On a welding positioner a toothed sector swings the head through 90°. This part, on the fixed side plate, ends the swing both ways. Angles run from forward, upward, about the tilt axis; depths run from the plate toward the head.

- Sector: lies 12.5 to 27.5 mm deep, with straight radial edges and a hub of 31 mm radius. With the spindle level one edge stands at 153.3°. At full tilt the other stands at -13.3°.
- The level position must adjust by 1° either way and then lock.
- Head: a 32 mm radius flange from 27.5 mm deep, a wall at 40 mm.
- Plate: 9 mm holes at 42.5 mm radius, 50 and 130°, with M8 threads behind; 6 mm holes at 44.5 mm radius, 15 and 90°.
- Load: 220 N m, when the hand wheel is wound hard against the stop.
- 300 a year.

Both stopping faces lie round the same axis, so one arc of plate can carry them. It is laser-cut from 25 mm mild steel, then drilled and tapped in a jig, and needs no die.

The arc runs from 35 to 54 mm radius, 4 mm clear of the sector's hub. Being 25 thick, it overlaps the sector by 12.5 mm. Its plain end at -13.3° is the full-tilt stop: 220 / 0.0445 = 4.9 kN on about 19 x 12.5 mm is 21 MPa.

The level end needs adjustment, so it stands 3 mm back from the sector and carries a lug 16 thick, out to 75 mm radius. An M10 thread through it at 65 mm radius takes a set screw and locknut. The force there is 220 / 0.065 = 3.4 kN. One degree is 1.1 mm of screw, well inside the 3 mm gap.

Two 9 mm holes take the clamping screws. Two 6 mm pin holes take the shear, so the stop doesn't depend on friction.

CAD program (build123d, mm):

```python
"""Tilt stop. An arc round the tilt axis; the sector meets its plain end at full tilt, and the screw in its lug with the spindle level."""

import math
from build123d import *

CLEAR = {2.5: 2.9, 3: 3.4, 4: 4.5, 5: 5.5, 6: 6.6, 8: 9}
LEAN = 20
BOSS_SCREW_R = 42.5
BOSS_SCREW_ANGLES = (50, 130, 230, 310)
STOP_R, STOP_T, STOP_PIN_ANGLES, CHEEK_PIN = (35, 54), 25, (15, 90), 6
TRIM_D = 10
TRIM_R = 65
TRIM_OFF = 16.5
TRIM_GAP = 3
TRIM_LUG = (75, 16)
SECTOR_Z = 108
SECTOR_TEETH = 31
TILT = 90
SECTOR_ANGLE, SECTOR_HALF = 270 - LEAN - TILT / 2, 180 * SECTOR_TEETH / SECTOR_Z
DOWN = (Align.CENTER, Align.CENTER, Align.MAX)


def polar(r, angle):
    return r * math.cos(math.radians(angle)), r * math.sin(math.radians(angle))


def holes(points, d, depth=None, plane=Plane.XY):
    """Round holes from a plane downward; without a depth, right through."""
    with Locations(plane), Locations(*points):
        Cylinder(d / 2, depth, align=DOWN, mode=Mode.SUBTRACT) if depth else Hole(d / 2)


def facing(origin, normal):
    return Plane(origin, z_dir=normal)


BOSS_SCREWS = [polar(BOSS_SCREW_R, a) for a in BOSS_SCREW_ANGLES]
STOP_SCREWS, STOP_FACES = BOSS_SCREWS[:2], (SECTOR_ANGLE + SECTOR_HALF + TILT - 360, SECTOR_ANGLE - SECTOR_HALF)
STOP_PINS = [polar(sum(STOP_R) / 2, a) for a in STOP_PIN_ANGLES]
TRIM = Plane.XY.rotated((0, 0, STOP_FACES[1]))  # x runs out along the sector's edge, y into the sector
TRIM_FACE = facing(TRIM.from_local_coords((TRIM_R, -TRIM_GAP - TRIM_LUG[1], TRIM_OFF)), -TRIM.y_dir)

inner, outer = STOP_R
with BuildPart() as stop:
    with BuildSketch(Plane.XZ.rotated((0, 0, STOP_FACES[0]))):
        with Locations((inner, 0)):
            Rectangle(outer - inner, STOP_T, align=Align.MIN)
    revolve(axis=Axis.Z, revolution_arc=STOP_FACES[1] - STOP_FACES[0])
    with Locations(TRIM), Locations((inner, -TRIM_GAP)):
        Box(TRIM_LUG[0] - inner, TRIM_LUG[1], STOP_T, align=(Align.MIN, Align.MAX, Align.MIN))
        with Locations((-1, 0)):
            Box(outer, 2 * TRIM_GAP, STOP_T, align=Align.MIN, mode=Mode.SUBTRACT)
    holes(STOP_SCREWS, CLEAR[8])
    holes(STOP_PINS, CHEEK_PIN)
    holes([(0, 0)], TRIM_D, TRIM_LUG[1], TRIM_FACE)

result = stop.part
```
